In a hand-set valve for water or oil at up to 150 °C and 16 bar, this bush is the turning spindle's bearing, its seal track and its upward thrust face. The datum is a downward-facing shoulder in an iron housing: above it lie a recess, 25.2 mm across and 3.2 mm high, for a 22x2 O-ring, and a 22 mm bore that ends at +31; below it the housing is 31 mm wide. The stainless spindle, 17.92 mm across, carries 14x2 O-rings at +6 and +16 and enters from below, and its 26 mm collar, with its top at -4, pushes up with up to 4.3 kN through a PTFE washer 26 mm across and 1.5 mm thick, which must not creep outward; 3,000 bushes are needed a year.

Brass C360 runs on a stainless spindle without galling and turns cleanly from bar. Press seat, flange and bore are cut in one chucking, so that they run true to each other. In hot, aggressive water the grade may lose zinc, which a long test must show.

The bush is 22.04 mm across, a 0.04 mm press fit, and goes in from below up to a 30 mm flange. Thrust and pressure therefore push it home. The 18 mm bore closes by about 0.03 mm when pressed in and leaves about 0.05 mm for the spindle. It is 30.5 mm long above the flange, so both O-rings run on brass.

The washer carries 4,300 / 241 mm² = 18 MPa, enough to make PTFE creep. A cup, 26.2 mm across and 3 mm deep, takes in the washer and 1.5 mm of the collar, which shuts it in. A tapered entry, 19.2 mm wide, leads the O-rings into the bore.

The part in CadQuery (millimetres):

```python
"""Gland bush. The stem's bearing and the track of its O-rings. It goes in from the pressure side."""

import cadquery as cq

JOURNAL_D, GLAND_D, GLAND_L, GLAND_FLANGE_D, GLAND_FLANGE_T = 18, 22, 30.5, 30, 2.5
CUP_PLAY, CUP_H = 0.2, 3  # a cup round the stem's collar shuts the thrust washer in, so that it cannot creep out
GLAND_PRESS = 0.04
STEM_COLLAR_D = 26

GLAND_R, CUP_R, CUP_RIM = (GLAND_D + GLAND_PRESS) / 2, (STEM_COLLAR_D + CUP_PLAY) / 2, -GLAND_FLANGE_T - CUP_H
GLAND_OUTSIDE = [(GLAND_R - 0.4, GLAND_L), (GLAND_R, GLAND_L - 1.5), (GLAND_R, 0), (GLAND_FLANGE_D / 2, 0), (GLAND_FLANGE_D / 2, CUP_RIM)]
GLAND_CUP = [(CUP_R + 0.5, CUP_RIM), (CUP_R, CUP_RIM + 0.8), (CUP_R, -GLAND_FLANGE_T)]
GLAND_LEAD = [(JOURNAL_D / 2 + 0.6, -GLAND_FLANGE_T), (JOURNAL_D / 2, 1.6 - GLAND_FLANGE_T)]

result = (
    cq.Workplane("XZ")
    .polyline([*GLAND_OUTSIDE, *GLAND_CUP, *GLAND_LEAD, (JOURNAL_D / 2, GLAND_L)])
    .close()
    .revolve(360, (0, 0, 0), (0, 1, 0))
)
```
